- Last gear and output shaft of a micro servo, in one part; 300,000 a year.
- Heights from its underside, which rests on a gear below.
- Driven by a 9-tooth pinion: module 0.3, 20 degrees, shift +0.45, tip 3.52 mm, axes 6.0 apart, reduction 3.44:1. Its teeth reach up to 2.6.
- Held below by a sensor's knurled steel shaft, 1.5 diameter, reaching up to 4.0, which must turn with it.
- Held above in a bush of 4.0 bore, from 4.05 to 5.55, lowered over the shaft's tip. The bush also takes a pull on the horn, after 0.15 of play.
- Horn: 3.9 mm, 15-tooth micro spline, M2 screw, tip at 9.65.
- Carries a stop pin, 1.2 knurled shank and 1.8 head, at radius 3.25.
- Loads: 0.2 N m at stall, 20 N sideways and 30 N downward at the horn.

Gear, journal and spline share one axis, so I turn them from one brass bar, mill the spline's flutes and hob the teeth.

The 3.44 ratio gives 31 teeth, and the 6.0 centres a shift of -0.45. The face is 2.5 mm wide; at stall a tooth root sees about 290 MPa, close to brass's yield, so I would not make it narrower.

A 4.6 hub ends at 3.9, 0.15 under the bush, and passes a pull into it. The journal is 3.98, and the 3.9 spline slips through the bush at assembly. A 3.4 neck separates journal and spline; around the 2.0 screw hole it sees about 30 MPa in torsion.

From below, a 1.45 bore grips the sensor shaft's knurl, so that gear and shaft bend as one beam between two bearings. The M2 thread is 4 deep from the top. The stop pin's hole is 1.15, placed between hub and tooth roots.

The model, in build123d:

```python
"""Output gear, with its underside at z = 0.

UPPER_SEAM, WELL_Z, GEAR1_Z to OUTPUT_Z, SHAFT_TOP and BUSH_Z are heights above the servo's base; OUTPUT_Z is that of the underside.
"""

import functools
import math
from build123d import *

UPPER_SEAM = 14.6
LEAD_IN = 0.3
WELL_Z, PAD_H = UPPER_SEAM - 0.25, 0.15  # the case's floor under the lowest gear of the train, and the height of the pad that carries it
MODULE = 0.3
PRESSURE_ANGLE, BACKLASH, ROOT_R = 20, 0.015, 0.1
STOUT_WHEEL = (31, -0.45, 9.66, BACKLASH)
THIN_T = 0.6
THICK_T = 1.0
RUN_PLAY = 0.02
BREAK = 0.1
END_PLAY, WHEEL_GAP = 0.15, 0.25  # each stack may lift by the one, and the wheels stand apart by the other
GEAR1_Z = WELL_Z + PAD_H
GEAR2_Z = GEAR1_Z + THIN_T + WHEEL_GAP
GEAR3_Z = GEAR2_Z + THIN_T + WHEEL_GAP
OUTPUT_Z, OUTPUT_FACE = GEAR3_Z + THICK_T + WHEEL_GAP, 2.5
SHAFT_TOP = 27.1
OUTPUT_L = SHAFT_TOP - OUTPUT_Z
SPLINE_D, SPLINE_TEETH, SPLINE_L, SPLINE_DEPTH, SPLINE_CHAMFER = 3.9, 15, 2.5, 0.18, 0.25
FLUTE_D = 1.2  # round-bottomed flutes
NECK_D, NECK_L = 3.4, 0.5
HORN_THREAD = 2.0
HORN_DEPTH = 4.0
HORN_SINK = 2.4
HORN_DRILL, HORN_DRILL_DEPTH = 1.6, 5.2
SOCKET_D = 1.45  # pressed on the knurl of the sensor shaft, so that gear and shaft are one beam on two bearings
STOP_R = 3.25
STOP_HOLE = 1.15
BUSH_BORE = 4.0
BUSH_Z = 21.5
JOURNAL_D, HUB_D, HUB_Z = BUSH_BORE - RUN_PLAY, 4.6, BUSH_Z - END_PLAY - OUTPUT_Z


def level(z):
    return Plane.XY.offset(z)


def polar(radius, angle):
    return radius * math.cos(angle), radius * math.sin(angle)


@functools.cache
def gear_outline(gear):
    """Involute teeth, the first on +x."""
    teeth, shift, tip_d, backlash = gear
    alpha = math.radians(PRESSURE_ANGLE)
    base, root, tip = MODULE * teeth / 2 * math.cos(alpha), MODULE * (teeth / 2 - 1.25 + shift), tip_d / 2

    def half_angle(radius):
        roll = math.acos(min(base / radius, 1))
        at_pitch = (math.pi / 2 + 2 * shift * math.tan(alpha) - backlash / MODULE) / teeth
        return at_pitch + math.tan(alpha) - alpha - math.tan(roll) + roll

    start = max(base, root)
    radii = [start + (tip - start) * k / 4 for k in range(5)]
    with BuildSketch() as tooth:
        with BuildLine():
            left = Spline([polar(r, half_angle(r)) for r in radii])
            right = Spline([polar(r, -half_angle(r)) for r in radii])
            ThreePointArc(left @ 1, (tip, 0), right @ 1)
            Polyline(left @ 0, polar(root - MODULE, half_angle(start)), polar(root - MODULE, -half_angle(start)), right @ 0)
        make_face()
    with BuildSketch() as outline:
        Circle(root)
        with PolarLocations(0, teeth):
            add(tooth.sketch)
        fillet(outline.vertices().filter_by(lambda v: abs(math.hypot(v.X, v.Y) - root) < 1e-4), ROOT_R)
    return outline.sketch


SPLINE_Z = OUTPUT_L - SPLINE_L
NECK_Z = SPLINE_Z - NECK_L

with BuildPart() as gear:
    extrude(gear_outline(STOUT_WHEEL), amount=OUTPUT_FACE)
    # hub, journal, neck and the blank of the spline
    with BuildSketch(Plane.XZ):
        Polygon((0, OUTPUT_FACE), (HUB_D / 2, OUTPUT_FACE), (HUB_D / 2, HUB_Z), (JOURNAL_D / 2, HUB_Z),
                (JOURNAL_D / 2, NECK_Z - BREAK), (NECK_D / 2, NECK_Z), (NECK_D / 2, SPLINE_Z),
                (SPLINE_D / 2, SPLINE_Z + SPLINE_CHAMFER), (SPLINE_D / 2, OUTPUT_L - SPLINE_CHAMFER),
                (SPLINE_D / 2 - SPLINE_CHAMFER, OUTPUT_L), (0, OUTPUT_L), align=None)
    revolve(axis=Axis.Z)
    with BuildSketch(level(SPLINE_Z)):
        with PolarLocations(SPLINE_D / 2 - SPLINE_DEPTH + FLUTE_D / 2, SPLINE_TEETH):
            Circle(FLUTE_D / 2)
    extrude(amount=SPLINE_L, mode=Mode.SUBTRACT)
    # thread of the horn screw
    with Locations((0, 0, OUTPUT_L)):
        CounterSinkHole(HORN_THREAD / 2, HORN_SINK / 2, HORN_DEPTH, 90)
        Hole(HORN_DRILL / 2, HORN_DRILL_DEPTH)
    # socket of the sensor shaft, and hole of the stop pin
    with Locations(Rotation(180, 0, 0)):
        CounterSinkHole(SOCKET_D / 2, SOCKET_D / 2 + LEAD_IN, counter_sink_angle=90)
    with Locations((STOP_R, 0, OUTPUT_FACE)):
        CounterSinkHole(STOP_HOLE / 2, STOP_HOLE / 2 + BREAK, OUTPUT_FACE, 118)

result = gear.part
```
